The lower half of a sensor mast on a driverless truck carries an upper sleeve and leads its cables down. Heights are from the floor.

- It stands on a foot plate whose top is at 963.5 mm.
- A panel touches its back face, with holes on the centre line for M6 screws at 1,200 and 1,380 mm and a 16 mm cable hole at 1,290 mm.
- The sleeve, 62 x 52 mm inside, starts at 1,540 mm. Its rear wall lies on the post's back, with M6 screw holes at 1,595 and 1,685 mm, 6 mm dowels at 1,610 and 1,670 mm, and a 16 mm cable hole at 1,562 mm.
- Five cables of 3 to 5 mm leave forward, just above the foot.
- Load: 4 kg of sleeve and sensors, and a 200 N push at 1,800 mm.
- 150 a year, used indoors.

Cables inside and flat faces outside call for square tube. I take 50 x 50 x 6 mm in S235, sawn to 736.5 mm so that it ends at 1,700 mm, 160 mm up inside the sleeve. It leaves 2 mm in front and 6 mm at each side there.

The wall is set by threads, not by bending. Above the top panel screw the push makes 200 x 420 = 84,000 N mm, only about 7 MPa. But 6 mm of steel lets all four M6 screws thread straight into the back wall, where no nut could be held.

Two reamed holes, 0.02 mm under 6 mm, grip the dowels that fix the sleeve's direction. Two 16 mm holes in the back continue the cable holes of panel and sleeve. A 25 mm hole in front, centred 24 mm above the foot, lets all five cables out.

The model, in CadQuery:

```python
"""Mast post."""

import cadquery as cq

T10 = 9.53
DECK_TOP = 954
POST, POST_WALL, POST_R, POST_TOP = 50, 6, 10, 1700
MAST_SCREW_Z, MAST_PORT_Z = (1200, 1380), 1290
SLEEVE_SCREW_Z, SLEEVE_DOWEL_Z = (1595, 1685), (1610, 1670)
CAMERA_Z = 1562


def box_tube(width, depth, wall, radius, z0, z1):
    base = cq.Workplane("XY", origin=(0, 0, z0))
    outer = base.rect(width, depth).extrude(z1 - z0).edges("|Z").fillet(radius)
    inner = base.rect(width - 2 * wall, depth - 2 * wall).extrude(z1 - z0).edges("|Z").fillet(radius - wall)
    return outer.cut(inner)


MAST_FOOT_TOP = DECK_TOP + T10
MAST_OUTLET_Z = MAST_FOOT_TOP + 24
DOWEL_PRESS = 0.02


def make_mast_post():
    front = cq.Workplane("XZ", origin=(0, -POST / 2, 0))
    back = cq.Workplane("XZ", origin=(0, POST / 2, 0))

    outlet = front.pushPoints([(0, MAST_OUTLET_Z)]).circle(25 / 2).extrude(-POST / 2)
    ports = back.pushPoints([(0, z) for z in (MAST_PORT_Z, CAMERA_Z)]).circle(16 / 2).extrude(POST / 2)
    screws = back.pushPoints([(0, z) for z in MAST_SCREW_Z + SLEEVE_SCREW_Z]).circle(6 / 2).extrude(POST / 2)
    dowels = back.pushPoints([(0, z) for z in SLEEVE_DOWEL_Z]).circle((6 - DOWEL_PRESS) / 2).extrude(POST / 2)

    return (
        box_tube(POST, POST, POST_WALL, POST_R, MAST_FOOT_TOP, POST_TOP)
        .cut(outlet)
        .cut(ports)
        .cut(screws)
        .cut(dowels)
    )


result = make_mast_post()
```
